A small service hatch in a robot's plastic cover swings up on two 4 mm steel pins, and each pin needs something to hold it. The cover is 3 mm ABS, and nothing may show or be drilled on its outside. The hinge axis runs parallel to the cover, 4.8 mm behind its inner face. The pin is 20 mm long and must stand out 8 mm into the opening, where it enters a 9 mm thick lug on the hatch with a 4.3 mm hole. It goes in last, from the far side of the opening's edge, and must stay put. Someone may tug the open hatch with 50 N. It opens until its face meets the opening's top corners, 13 mm from the hinge axis, and its free edge is 76 mm from the axis. Two hatch pins per robot come to 200 a year.

No screw may pass through the cover, so the holder is glued to its inner face. A piece of 6061 flat bar, 25.4 by 9.525 mm, does this with no milling: its wide side gives the bond, and a hole in the middle of its thickness lies 4.76 mm from the cover, where the hinge axis has to be.

The block is 12 mm long, so a 20 mm pin flush with its back stands out 8 mm. The bond area is 25.4 × 12 = 305 mm². A tug of 50 N at the free edge of the fully open hatch levers it about the opening's corners, and the pins bear 50 × (76 − 13) / 13 = 242 N. If one block took all of it, that would be 0.8 MPa in shear on average, and about three times as much at the worst corner, because the lug pulls beside the block. A structural glue bears some 5 MPa or more on ABS, so the bond holds.

The hole goes right through and is reamed to 3.98 mm in a jig. The pin can therefore be pressed in from behind once the hatch is in place, and the 0.02 mm grip keeps it there while the hatch's lug turns on it. Pressing takes some 2 to 4 kN, which would load the glue with 7 to 13 MPa and could shear the block off. So a forked anvil astride the lug must back the block's end at the opening while the pin goes in. Metal holds that grip over the years, where a printed plastic block would creep.

The part in FreeCAD (millimetres):

```python
"""Hinge block."""

import FreeCAD as App
import Part
from FreeCAD import Vector

PRESS = 0.02
BLOCK_W = 25.4
SLIM_BLOCK_T = 9.525
HINGE_L = 12
HINGE_PIN = 4


def make_hinge_block():
    block = Part.makeBox(
        SLIM_BLOCK_T, BLOCK_W, HINGE_L, Vector(-SLIM_BLOCK_T / 2, -BLOCK_W / 2, 0)
    )
    return block.cut(Part.makeCylinder((HINGE_PIN - PRESS) / 2, HINGE_L))


result = make_hinge_block()
Part.show(result)
```
